A 7.6 mm polyurethane-jacketed tether is to be held against a flat metal face on an underwater vehicle, so that movement outside does not reach its plug.

- The flat face is about 20 mm wide and 30 mm high, cut on an upright round collar of 36 mm. Its upright edges are unbroken. The tether crosses it at 32 degrees to the horizontal.
- Two M4 threads in the face stand 8.5 mm either side of the tether's centre, on a line square to it. The screws are 25 mm long with 0.8 mm washers, and may enter the face by no more than 7 mm.
- Grip the jacket without cutting it. The data cores inside must survive.
- The tether swings about at both ends of the grip and must not be kinked there.
- The tether's working pull is taken elsewhere; here there is only slack cable.
- It is undone by hand tools on deck. Fresh and sea water, sun. 30 a year.

A cable held too hard fails at the clamp, and one that leaves over a sharp edge fails beside it. The groove settles the first point, and the second on three sides of the tether.

It is 8.2 mm wide and 6.6 mm deep, so the tether is pressed by 1 mm when the block meets the face. From then on the block bears on metal, which means nobody can overtighten the cable. The straight grip is 12 mm long. Beyond it each end opens into a bell mouth of 12.5 mm radius, so the tether bends over a curve when it swings outward or to either side.

Towards the metal the jaw can't guard the tether, which lies on the face itself. The face ends 11.7 mm from the middle of the grip, measured along the tether, and the collar turns away there by 34 degrees at an unbroken edge, over which the tether bends and rubs. The collar's designer is therefore asked to round both upright edges of the face to 9 mm before the jaw is made; with unbroken edges the need is missed on this side. Crossed at 32 degrees, that is the same 12.5 mm curve as in the bell mouths. It leaves the face 13.4 mm wide, which still backs the whole straight grip and both threads, so the jaw fits it unchanged.

That groove would be awkward to mill and is simple to sinter in PA12, which is also kind to the jacket.

The block is 32 x 26 mm and 17.5 mm thick. This lets the 25 mm screws enter the face by 6.7 mm, and leaves almost 6 mm of plastic over the bell mouths. The 4.5 mm screw holes pass 2 mm from the groove.

The model, in CadQuery:

```python
"""Tether jaw. Its round groove is shallower than the tether, which it presses on the collar's flat, and ends in two bell mouths."""

import cadquery as cq

SIDES = (-1, 1)  # the two screws
CLEAR = {2.5: 2.9, 3: 3.4, 4: 4.5, 5: 5.5, 6: 6.6}  # clearance holes, ISO 273
JAW = (32, 26, 17.5)
JAW_R = 3
JAW_SCREW = 8.5
JAW_LAND, JAW_FLARE = 12, 5  # the straight grip, and how far each bell mouth opens
TETHER_D = 7.6
JAW_GROOVE = (TETHER_D + 0.6, TETHER_D - 1)
UP = (True, True, False)

JAW_SCREWS = [(0, s * JAW_SCREW) for s in SIDES]

(width, depth), land, end = JAW_GROOVE, JAW_LAND / 2, JAW[0] / 2

groove = (
    cq.Workplane("XY", origin=(0, 0, depth - width / 2))
    .lineTo(0, width / 2)
    .lineTo(land, width / 2)
    .tangentArcPoint((end, width / 2 + JAW_FLARE), relative=False)
    .lineTo(end, 0)
    .close()
    .revolve(360, (0, 0, 0), (1, 0, 0))
    .mirror("YZ", union=True)
)
slot = cq.Workplane("XY").box(JAW[0], TETHER_D, depth - width / 2, centered=UP)

jaw = (
    cq.Workplane("XY")
    .box(*JAW, centered=UP)
    .edges("|Z")
    .fillet(JAW_R)
    .cut(groove)
    .cut(slot)
    .faces(">Z")
    .workplane(origin=(0, 0, 0))
    .pushPoints(JAW_SCREWS)
    .hole(CLEAR[4])
)

result = jaw
```
